Behind a robot's mast stands an upright box that shields the battery connections from water (IP65). 40 a year.

Datum: deck top, centreline and the mast-side face.
- Tail side: a 3 mm plate with the battery sockets, 216 wide, 130 high, upper corners cut by 14; eight M3 screws at ±22, ±66, heights 6 and 126.
- Room: 32 deep without that plate.
- Two 14 mm leads rise through the deck at ±34, 14 behind the face, in sealing grommets for 18 mm holes; their lugs have 17 mm barrels.
- Deck screws: two M5 from below at ±80, 14 behind the face.
- Mast side: key switch M16 × 1 at 56 across, 88 high.
- Accessory threads: four M4 on each flank (heights 40 to 100), four M3 on the mast side.
- On a 40° climb batteries and payload pull tailward with 270 N at height 109 and 40 N at 27.5.

What is wanted is a deep tray on edge, open to the tail. Milled from 6061 plate, it has no seams except at its cover and foot; it is nickel plated.

The depth is 28 mm. A 17 mm lug barrel centred at 14 then clears the 2.5 mm front skin by 3 mm. That skin also takes the key switch's thread.

Side and top walls are 8 mm, enough for the cover's M3 threads and for M4 accessory threads. The M4 threads and the key switch's run right through, so what is screwed into them goes in with sealing thread locker. No accessory screw may reach deeper than the 8 mm wall: live bus bars lie 4 mm behind it. The floor is 12 mm because the box hangs on it. The pull makes 270 × 0.109 + 40 × 0.0275 = 31 N m. With the screws 14 mm from the tail edge, each M5 sees 1.1 kN, which 12 mm of thread holds.

Inside corners have a radius of 8.5 mm for a stout cutter at that depth. The holes in flanks and foot are drilled in a jig.

The model, in CadQuery:

```python
"""Connector housing, drawn lying on its mast-side face: x to the robot's right, y up from the deck, z toward the tail."""

import math
import cadquery as cq

SOCKET_THREAD = 16
TOWER_DEPTH = 28
TOWER_H = 130
TOWER_CORNER = 14
TOWER_WALL = 7
TOWER_FEET_Y = 80
TOWER_WAY_Y = 34
SIDE_THREADS = (40, 60, 80, 100)
FRONT_THREADS = (62, 108)
KEY_SWITCH_AT = (56, 88)
CASE = (322, 216, 74)
PITCH = 0.5
DRILL_POINT = 118


def tower_outline(inset=0, floor=0):
    w, h, c = CASE[1] / 2 - inset, TOWER_H - inset, TOWER_CORNER - inset / 2
    return [(-w, floor), (w, floor), (w, h - c), (w - c, h), (c - w, h), (-w, h - c)]


TOWER_SCREWS = [(x, y) for x in (-66, -22, 22, 66) for y in (6, TOWER_H - 4)]
SIDE_BLANKS = [(y, TOWER_DEPTH - 8) for y in SIDE_THREADS]  # threads for accessories, shut by screws
FRONT_BLANKS = [(s * (CASE[1] / 2 - 4.5), y) for s in (-1, 1) for y in FRONT_THREADS]

housing = (
    cq.Workplane("XY")
    .polyline(tower_outline()).close()
    .extrude(TOWER_DEPTH)
    .edges("|Z").fillet(2)
    .faces("<Z").edges().chamfer(1.5)
)
pocket = (
    cq.Workplane("XY", origin=(0, 0, 2.5))
    .polyline(tower_outline(TOWER_WALL + 1, 12)).close()
    .extrude(TOWER_DEPTH)
    .edges("|Z").fillet(8.5)
)
housing = housing.cut(pocket)

# M3 blind threads, 8 deep, with the drill's run-out and point
core = 3 - PITCH
depth = 8 + 2.5 * PITCH
point = core / 2 / math.tan(math.radians(DRILL_POINT / 2))
thread = (
    cq.Workplane("XZ")
    .polyline([(0, 0), (1.5, 0), (1.5, -8), (core / 2, -8), (core / 2, -depth), (0, -depth - point)])
    .close()
    .revolve(360, (0, 0, 0), (0, 1, 0))
)
for x, y in TOWER_SCREWS:
    housing = housing.cut(thread.translate((x, y, TOWER_DEPTH)))
front_thread = thread.mirror("XY")
for x, y in FRONT_BLANKS:
    housing = housing.cut(front_thread.translate((x, y, 0)))

# M5 threads for the feet and the cable ways, through the floor
feet = (
    cq.Workplane("XZ")
    .pushPoints([(s * TOWER_FEET_Y, TOWER_DEPTH / 2) for s in (-1, 1)])
    .circle(5 / 2)
    .extrude(-12)
)
ways = (
    cq.Workplane("XZ")
    .pushPoints([(s * TOWER_WAY_Y, TOWER_DEPTH / 2) for s in (-1, 1)])
    .circle(18 / 2)
    .extrude(-12)
)
# M4 threads through both side walls
sides = cq.Workplane("YZ").pushPoints(SIDE_BLANKS).circle(4 / 2).extrude(CASE[1] / 2, both=True)
key_switch = cq.Workplane("XY").center(*KEY_SWITCH_AT).circle(SOCKET_THREAD / 2).extrude(2.5)

result = housing.cut(feet).cut(ways).cut(sides).cut(key_switch)
```
